- Hand lever of a wall switch, thrown 25° to each side of upright.
- Datum: its swing axis, which runs along y; x across, z toward the user.
- Seats: half-rounds 3.2 mm wide, on both sides of a window 18 x 7.4 mm whose front rim is at z 7.7.
- Coil spring: 4.4 mm inside, 13.6 mm free, 5.8 N/mm; its foot rocks on a ridge whose top is at z -16.8. It must drive the lever to either side.
- Bumpers: 3.5 mm rubber at x ±8.4, y 1.75, tops at z -4.1.
- Contact arm, centred on y 7.35: lies level with its top at z -8.7 when closed, and hinges near x 12. With the lever left it must be held 4.5° down, and stay open until past centre. With the lever right nothing may touch it.
- Finger force 8 N at most; 30,000 operations; UL 94 V-0; 500,000 a year.

Lever, pivot, spring finger and cam all move together, so they are one moulding in flame-retardant polyamide 6, which slides well on its seats.

The finger ends 7.8 mm below the axis in a 0.8 mm radius. That leaves the spring 9.0 mm upright and 10.0 mm at rest, so it pushes with 27 and 21 N. At rest it acts 4.5 mm off the axis; with the lever 24.3 mm long, that takes 3.9 N at the tip before friction. A small peg centres the spring's end.

Two shoulders slope at 25°, so each lands flat on its bumper and squeezes it 0.4 mm.

The cam's nose, 0.9 mm in radius, is centred 8.8 mm from the axis and leans 11°. It releases the arm after 42° of the 50° of travel and then stands about 0.6 mm clear.

The round hub, 10 mm in radius, fills most of the window at every angle. Hub and lever are cored from behind on both sides of a 1.2 mm web.

The model, in FreeCAD:

```python
"""Toggle."""

import FreeCAD as App
import Part
from FreeCAD import Vector
from math import cos, radians, sin, tan

FACE_Y = 38.9 / 2
DRAFT = 0.6
WINDOW = (18, 7.4)
THROW = 25
HUB_R, HUB_W = 10, 7
LEVER_L, LEVER_ROOT, LEVER_TIP = 24.3, 8, 5.5
TRUNNION_D = 3
STOP_DEEP, FINGER_L, EDGE_R = 4.5, 7, 0.8  # shoulders and spring finger
CAM_L, CAM_R, CAM_W = 8.8, 0.9, 3
CAM_LEAN = 11  # the cam holds the contacts open until the toggle is 17 degrees past centre
ARM_Y = 26.8

BACKWARD = Vector(0, -1, 0)


def xz(x, z):
    return Vector(x, 0, z)


def front_view(y, outline, width):
    """Solid from an outline in x and z, at y; it extrudes toward -y."""
    return Part.Face(outline.translated(Vector(0, y, 0))).extrude(BACKWARD * width)


def side_view(x, points, length):
    """Solid from points in y and z, at x; it extrudes toward +x."""
    corners = [Vector(x, y, z) for y, z in points]
    return Part.Face(Part.makePolygon(corners + corners[:1])).extrude(Vector(length, 0, 0))


def edges_at(shape, x, z):
    """Edges along y that pass through x and z."""
    return [e for e in shape.Edges
            if all(abs(v.X - x) < 0.01 and abs(v.Z - z) < 0.01 for v in e.Vertexes)]


def toggle_hollow():  # hub and lever are cored from behind, on both sides of a web
    z0, z1 = -FINGER_L - 1, LEVER_L
    wide = HUB_W / 2 - 1.4
    narrow = wide - (z1 - z0) * tan(radians(DRAFT))
    core = side_view(-HUB_R, [(-wide, z0), (wide, z0), (narrow, z1), (-narrow, z1)], 2 * HUB_R)
    outline = Part.makePolygon([
        xz(0.6, z0), xz(HUB_R - 1.4, z0), xz(HUB_R - 1.55, 4), xz(2.8, 8.1),
        xz(2, LEVER_L - 3.7), xz(0.87, LEVER_L - 3.7), xz(0.6, z0)])
    half = front_view(HUB_W / 2, outline, HUB_W)
    half = half.makeFillet(4, edges_at(half, HUB_R - 1.55, 4))
    half = half.makeFillet(1, edges_at(half, 2.8, 8.1))
    half = half.common(core)
    return half.fuse(half.mirror(Vector(0, 0, 0), Vector(1, 0, 0)))


lean = radians(THROW)
keel = STOP_DEEP / cos(lean)
root_z = (HUB_R**2 - LEVER_ROOT**2 / 4) ** 0.5
nose = (-CAM_L * sin(radians(CAM_LEAN)), -CAM_L * cos(radians(CAM_LEAN)))
cam_y = ARM_Y - FACE_Y

# where the shoulders meet the hub's rim
reach = (HUB_R**2 - STOP_DEEP**2) ** 0.5
stop_x = reach * cos(lean) + STOP_DEEP * sin(lean)
stop_z = reach * sin(lean) - STOP_DEEP * cos(lean)
rim_x, rim_z = HUB_R * cos(lean), HUB_R * sin(lean)


def both_ways(y, width):  # sides drafted away from the parting line
    top, bottom = LEVER_L + 1, -HUB_R
    half = width / 2
    half_top = half - top * tan(radians(DRAFT))
    half_bottom = half + bottom * tan(radians(DRAFT))
    return side_view(
        -HUB_R - 1,
        [(y - half_bottom, bottom), (y + half_bottom, bottom), (y + half, 0),
         (y + half_top, top), (y - half_top, top), (y - half, 0)],
        2 * (HUB_R + 1))


outline = Part.Wire([
    # the edge that rocks on the spring
    Part.Arc(xz(-EDGE_R, -FINGER_L), xz(0, -FINGER_L - EDGE_R), xz(EDGE_R, -FINGER_L)).toShape(),
    Part.makePolygon([xz(EDGE_R, -FINGER_L), xz(1.9, 1.9 * tan(lean) - keel),
                      xz(stop_x, stop_z)]),
    Part.Arc(xz(stop_x, stop_z), xz(rim_x, rim_z), xz(LEVER_ROOT / 2, root_z)).toShape(),
    Part.makePolygon([xz(LEVER_ROOT / 2, root_z), xz(LEVER_TIP / 2, LEVER_L),
                      xz(-LEVER_TIP / 2, LEVER_L), xz(-LEVER_ROOT / 2, root_z)]),
    Part.Arc(xz(-LEVER_ROOT / 2, root_z), xz(-rim_x, rim_z), xz(-stop_x, stop_z)).toShape(),
    Part.makePolygon([xz(-stop_x, stop_z), xz(-1.9, 1.9 * tan(lean) - keel),
                      xz(-EDGE_R, -FINGER_L)]),
])
toggle = front_view(HUB_W / 2, outline, HUB_W)
toggle = toggle.makeFillet(
    0.7, edges_at(toggle, LEVER_TIP / 2, LEVER_L) + edges_at(toggle, -LEVER_TIP / 2, LEVER_L))
toggle = toggle.makeFillet(
    2, edges_at(toggle, LEVER_ROOT / 2, root_z) + edges_at(toggle, -LEVER_ROOT / 2, root_z))
toggle = toggle.common(both_ways(0, HUB_W)).cut(toggle_hollow())

# peg that finds and centres the spring's end
peg_z = -FINGER_L - 0.4
sections = []
for x, y, z in ((1.1 / 2, 4.1 / 2, peg_z), (0.8 / 2, 1.4 / 2, peg_z - 2.2)):
    sections.append(Part.makePolygon([
        Vector(-x, -y, z), Vector(x, -y, z), Vector(x, y, z), Vector(-x, y, z),
        Vector(-x, -y, z)]))
peg = Part.makeLoft(sections, True)
toggle = toggle.fuse(peg)

for y0, y1 in ((HUB_W / 2 - 1, cam_y), (-WINDOW[1] / 2 - 1.6, 1 - HUB_W / 2)):  # trunnions
    toggle = toggle.fuse(
        Part.makeCylinder(TRUNNION_D / 2, y1 - y0, Vector(0, y1, 0), BACKWARD))

# cam
cam_front = cam_y + CAM_W / 2
cam_profile = Part.makePolygon([
    xz(nose[0] - CAM_R - 0.1, 0), xz(nose[0] - CAM_R, nose[1]),
    xz(nose[0] + 0.9 * CAM_R, nose[1] - 0.3 * CAM_R), xz(TRUNNION_D / 2, 0),
    xz(nose[0] - CAM_R - 0.1, 0)])
cam = front_view(cam_front, cam_profile, CAM_W)
cam = cam.fuse(
    Part.makeCylinder(TRUNNION_D / 2 + 0.3, CAM_W, Vector(0, cam_front, 0), BACKWARD))
cam = cam.fuse(
    Part.makeCylinder(CAM_R, CAM_W, Vector(nose[0], cam_front, nose[1]), BACKWARD))
cam = cam.removeSplitter().common(both_ways(cam_y, CAM_W))

result = toggle.fuse(cam).removeSplitter()
Part.show(result)
```
